- Carries a blind drive's chain wheel and takes its torque from a nylon gear.
- Datum: z along the shaft, from the housing's back.
- Two plain bronze bushes, bore 6 mm: z 2 to 6 and z 20.2 to 24.2.
- The gear's hub fills z 6.7 to 19.5 and may neither turn nor slide on the shaft.
- Chain wheel: z 25.3 to 31.9, pulled off toward +z by hand; its bore is 6.06 mm round with two flats 4.12 apart.
- Rated at 0.5 N m and 30 rpm. Worst case, standing still: 1.53 N m, with 100 N across the shaft at z 28.6.
- Free room: z 1.2 to 32.2.
- Indoors, no upkeep. 50,000 a year.

The worst case settles the strength. The weakest section is where the wheel's flats begin, 4 mm thick and 3.3 mm from the pull: 1.53 N m twists it to 1.28 x 1,530 / 2.97³ = 75 MPa, where 1.28 is the factor for a round shaft with two flats this deep, and 100 N adds about 25 in bending. Together that is about 130 MPa, roughly half of what 303 stainless yields at. The steel cuts freely and won't rust in the bushes.

I turn it from bar in one chucking, so both journals run true, with 0.06 mm of clearance in the bushes. It runs from z 2.3 to 31.7 with both ends chamfered.

Two flats, milled 4 mm apart, drive the chain wheel. They start at z 25.3, and the steps left there stop the wheel from sliding further in.

A groove 1.6 mm wide and 5 mm across at its floor locks the gear lengthwise. A knurl above the groove has to carry the torque: straight, 0.5 mm pitch, from z 10.5 to 16.5. It is called out here and not drawn, and without it the gear would turn on the shaft.

CAD program (FreeCAD, mm):

```python
"""Output shaft. A groove and a knurl, which isn't drawn, key it into the gear; the sprocket sits on two flats."""

import FreeCAD as App
import Part
from FreeCAD import Vector

LEAD_IN = 0.3
SHAFT_D, SHAFT_PLAY, SHAFT_FLAT, SHAFT_FOOT, SHAFT_TOP = 6, 0.03, 4, 2.3, 31.7
KEY_GROOVE_D = 5
KEY_GROOVE_Z = 7.9
KEY_GROOVE_W = 1.6
SPROCKET_HALF = 3.3
SPROCKET_Z = 28.6


shaft = Part.makeCylinder(SHAFT_D / 2 - SHAFT_PLAY, SHAFT_TOP - SHAFT_FOOT, Vector(0, 0, SHAFT_FOOT))
shaft = shaft.makeChamfer(LEAD_IN, [e for e in shaft.Edges if isinstance(e.Curve, Part.Circle)])

groove = Part.makeCylinder(SHAFT_D / 2, KEY_GROOVE_W, Vector(0, 0, KEY_GROOVE_Z))
groove = groove.cut(Part.makeCylinder(KEY_GROOVE_D / 2, KEY_GROOVE_W, Vector(0, 0, KEY_GROOVE_Z)))
shaft = shaft.cut(groove)

flat_z = SPROCKET_Z - SPROCKET_HALF
for y in (SHAFT_FLAT / 2, -SHAFT_D):
    shaft = shaft.cut(Part.makeBox(2 * SHAFT_D, SHAFT_D - SHAFT_FLAT / 2, SHAFT_TOP - flat_z, Vector(-SHAFT_D, y, flat_z)))

result = shaft
Part.show(result)
```
